- Needed: 300 a year, for the joints of a robot arm that lifts boxes.
- The part carries an arm's hub between the two sides of a fork. Datum: the joint's middle plane, z along the axis.
- Near fork side: z = 72 to 83, bored 40, spot-faced 68 across at z = 83, with three M5 threads on a 52 circle.
- Bearing cones: bore 30, at z = 35 to 52 on both sides of the middle, with a solid spacer between them.
- Near lip seal: 40 x 55 x 7, in the hub at z = 54 to 61. Its lip runs on this part and keeps the bearings' grease in.
- Far side: a flanged sleeve, bore 30, from z = -52 to -78. An M10 screw through it draws on this part and clamps both cones and the spacer.
- Load: 14 kN across the axis, half on each bearing.
- Must go in and out by hand on site.
- Room beyond the fork: 12 mm.

The pin is a beam on two supports with a load at each bearing. With 7 kN at 34 mm from the fork side, it bends with 238 N m. On a 30 mm shank that is 238,000 / 2,650 = 90 MPa. 42CrMo4, quenched and tempered, carries this with a wide margin for the swinging load. It is turned and then ground, because two bearings and two bores must line up.

The shank is 0.01 mm under 30, so it slides through the cones by hand; the end screw then clamps the cones endwise, so that they don't creep on it. The 0.01 mm of play across the axis stays. At z = 52 it steps up to 40 mm. That shoulder stops the near cone, and the thick part, ground and left bare under the seal's lip, fills the fork's bore.

A head 64 mm across and 10 mm thick takes three sunk M5 screws, which keep the pin from turning. The shank ends at z = -75, 3 mm short of the sleeve's floor, so the M10 clamps the bearings and not the pin. Its thread is 24 mm deep.

The part in FreeCAD (millimetres):

```python
"""Pivot pin."""

import math
import FreeCAD as App
import Part
from FreeCAD import Vector

CLEAR = {3: 3.4, 4: 4.5, 5: 5.5, 6: 6.6, 8: 9, 10: 11, 12: 13.5, 16: 17.5, 20: 22}
COUNTERBORE = {5: (9.5, 5.5), 6: (11, 9), 8: (14, 9), 12: (20, 13)}
SLIP = 0.04  # comes off a shaft that slides into its bore
LEAD_IN = 0.5
FACED = 1  # depth of a seat that is milled into a welded plate


def polar(length, angle, start=(0, 0)):
    return start[0] + length * math.cos(math.radians(angle)), start[1] + length * math.sin(math.radians(angle))


def bolt_circle(diameter, count, first=0, centre=(0, 0)):
    return [polar(diameter / 2, first + k * 360 / count, centre) for k in range(count)]


FORK = 84
CAP_Z = FORK - FACED
CAP_D = 64
CAP_T = 10
CAP_SCREWS = bolt_circle(52, 3, 90)
PIN_SEAT, PIN_NECK, PIN_END = 40, 30, -75
PIN_FIT = PIN_NECK - 0.01  # g5: the pin is pushed through its cones by hand, and its screw clamps them
TAPER_T = 17
CUP_Z = 35
CONE_Z = CUP_Z + TAPER_T


def holes(shape, z, points, d, depth):
    """Holes that go down into the piece from height z; up if depth is negative."""
    base = z - max(depth, 0)
    return shape.cut([Part.makeCylinder(d / 2, abs(depth), Vector(x, y, base)) for x, y in points])


def counterbored(shape, z, points, size, depth):
    shape = holes(shape, z, points, CLEAR[size], depth)
    return holes(shape, z, points, COUNTERBORE[size][0], math.copysign(COUNTERBORE[size][1], depth))


def half_section(*corners):
    """The section of a turned piece from corners (diameter, z); a third number chamfers that corner."""
    spots, points = [Vector(c[0] / 2, 0, c[1]) for c in corners], []
    for k, corner in enumerate(corners):
        ways = [(spots[(k + step) % len(spots)] - spots[k]).normalize() for step in (-1, 1)]
        points += [spots[k] + way * corner[2] for way in ways] if len(corner) > 2 else [spots[k]]
    return Part.Face(Part.makePolygon(points + points[:1]))


CAP_END = CAP_Z + CAP_T
PIN_SHANK = [(0, PIN_END), (PIN_FIT, PIN_END, 1), (PIN_FIT, CONE_Z), (PIN_SEAT - SLIP, CONE_Z, 1), (PIN_SEAT - SLIP, CAP_Z), (CAP_D, CAP_Z)]
head = [(CAP_D, CAP_END, LEAD_IN), (0, CAP_END)]

shaft = half_section(*PIN_SHANK, *head).revolve(Vector(0, 0, 0), Vector(0, 0, 1), 360)
shaft = holes(shaft, PIN_END, [(0, 0)], 10, -24)
shaft = counterbored(shaft, CAP_END, CAP_SCREWS, 5, CAP_T)

result = shaft
Part.show(result)
```
